An operator frees a socket's lid by pressing this lever with one finger, forward and down. It pushes a latch. Datum: the lever's own Ø1.6 shaft; y rearward, z up; mm.
- Guide walls 15.6 apart.
- The latch turns on an axis at y 2, z −9.2. Its front face, 11.4 wide, waits at y 0.75 from z −5.6 to −2.3. Turn it 14°.
- The latch resists with about 60 N·mm; the finger may need 15 N at most.
- At rest the lever lies on two pegs, tops at z 0.4, y 2.6 to 4.4, beginning 6.1 either side of the middle.
- Survive 50 N from a careless finger at room temperature.
- Used 5,000 times, between −60 and +150 °C. Make 5,000 a year.

Like a small bell crank, the lever needs three arms: a paddle for the finger, a toe for the latch and a finger that rests on the pegs. All share one profile, so it is injection moulded along the bore in PPS with 40% glass, with draft both ways from the middle. At 14.3 mm wide it fits between the walls and reaches both pegs.

The toe ends 4.1 mm below the shaft and is rounded, because it slides on the latch's face. The lever turns about 26° for the latch's 14°, so 60 N·mm becomes 33 N·mm. A bead on the paddle, 5.1 mm from the shaft, gives the finger a grip and brings the force to about 6.5 N.

At 50 N the latch has turned its 14° and stopped. The toe's push then acts 2.6 mm from the shaft's axis, so it is about 98 N. Its 2 mm root bears roughly 12 MPa, bending and compression together, and the paddle's 1.6 mm neck bends at about 21 MPa. About 0.9 mm of resin remains round the bore.

CAD program (CadQuery, mm):

```python
"""Release lever."""

import math

import cadquery as cq

DRAFT = 0.6
BORE_D = 1.75
WIDTH = 34
LEVER_W = 14.3
BEAD_AT = (-3.1, 4.1)
BEAD_R = 0.9
TOE_R = 0.6
PADDLE = [(-0.8, 2.1), (-2.5, 4.5), (-3, 3.8)]
TOE = [(-0.7, -4.1), (0.7, -4.1)]
FINGER = [(0.7, -1.8), (1.8, -0.7), (1.8, 0.35), (4.3, 0.35), (4.3, 1.8)]
EDGE_R = 0.2


def bores(body, *centres):
    """Cuts shaft bores along x."""
    shafts = (
        cq.Workplane("YZ")
        .pushPoints(centres)
        .circle(BORE_D / 2)
        .extrude(WIDTH, both=True)
    )
    return body.cut(shafts)


def nearest(point):
    """A selector for the sketch's corner that lies nearest to a point."""
    return cq.selectors.NearestToPointSelector((*point, 0))


profile = cq.Sketch().polygon([*PADDLE, *TOE, *FINGER, PADDLE[0]])
for corner in (*TOE, PADDLE[0]):
    profile = profile.reset().vertices(nearest(corner)).fillet(TOE_R)
for corner in FINGER[::2]:
    profile = profile.reset().vertices(nearest(corner)).fillet(EDGE_R)
profile = profile.reset().push([BEAD_AT]).circle(BEAD_R).reset().clean()

# The draft narrows the outline evenly from the middle to each end
middle = profile.wires().val()
inset = LEVER_W / 2 * math.tan(math.radians(DRAFT))
end = middle.offset2D(-inset, "intersection")[0].translate(
    cq.Vector(0, 0, LEVER_W / 2)
)
half = cq.Solid.makeLoft([middle, end], True).moved(cq.Plane.named("YZ").location)

lever = cq.Workplane(obj=half).mirror("YZ", union=True)
lever = bores(lever, (0, 0))

result = lever
```
